Castings are pushed out of the die by a short hydraulic cylinder behind the moving platen. This barrel is its blind end. Sizes are from its open face.
- Piston: 120 mm in diameter and 45 mm long, with a 120 mm stroke. It comes to rest on the barrel's floor.
- A flat steel head closes the open face. An O-ring in the head seals on a land between 127 and 138 mm in diameter.
- 140 bar behind the piston pushes barrel and head apart with 158 kN.
- One G1/2 hose end enters from the side. It must feed the piston even when that lies on the floor.
- It rides on the platen, so it is shaken at every opening.
- 60 a year.

A closed pot has one joint fewer to leak than a tube with two ends. I bore it from continuous-cast GJS-600 bar, which is pressure-tight and hones well.

Square bar, 160 mm across, suits the fixing. The four corners hold M16 threads 40 mm deep, well outside the O-ring's land. Each screw takes 39.5 kN, about 252 MPa. At the flats the wall is 20 mm.

The bore is 165 mm deep, the stroke plus the piston. A relief at the bottom lets the hone run out. In the floor a recess, 90 mm wide and 14 mm deep, takes the oil from the side port, so pressure reaches the piston from the first moment. Under the recess 16 mm of iron remain. As a clamped disc they see about 0.75 x 14 x 45² / 16² = 83 MPa.

A 2 mm chamfer at the mouth leads the seals in.

CAD program (OpenSCAD, mm):

```openscad
// Ejector barrel.

$fn = 96;
eps = 0.01;

G12 = [20.96, 1.814];  // thread diameter, pitch
WORK_D = 11;
EJECT_STROKE = 120;
EJECT_BORE = 120;
EJECT_PISTON = 45;
EJECT_PORTS = [35, 173];
EJECT_BODY = 160;
EJECT_BARREL_L = 195;
EJECT_SCREWS = [for (x = [-62, 62], y = [-62, 62]) [x, y]];

depth = EJECT_STROKE + EJECT_PISTON;
side = EJECT_BODY / 2;

function port_depth(thread) = round(thread[0] / 2 + 3 * thread[1] + 4);

// A rectangle with round corners.
module pad(w, h, r, l) {
    linear_extrude(l)
        offset(r = r)
            square([w - 2 * r, h - 2 * r], center = true);
}

// A fitting's thread in a face at z = 0, and a drilling of d from there to l.
module oil_port(thread, d, l) {
    translate([0, 0, -eps]) {
        cylinder(d = thread[0], h = port_depth(thread) + eps);
        cylinder(d = d, h = l + eps);
    }
}

module bore() {
    rotate_extrude($fn = 192)
        polygon([
            [0, -eps],
            [EJECT_BORE / 2 + 2 + eps, -eps],
            [EJECT_BORE / 2, 2],
            [EJECT_BORE / 2, depth],
            [0, depth]
        ]);
}

difference() {
    pad(EJECT_BODY, EJECT_BODY, 12, EJECT_BARREL_L);

    bore();

    for (p = EJECT_SCREWS)
        translate([p[0], p[1], -eps])
            cylinder(d = 16, h = 40 + eps);

    // run-out of the hone
    translate([0, 0, depth - 4])
        cylinder(d = EJECT_BORE + 2, h = 4, $fn = 192);

    translate([0, 0, depth - eps])
        cylinder(d = EJECT_BORE - 30, h = 14 + eps, $fn = 192);

    translate([-side, 0, EJECT_PORTS[1]])
        rotate([0, 90, 0])
            oil_port(G12, WORK_D, side);
}
```
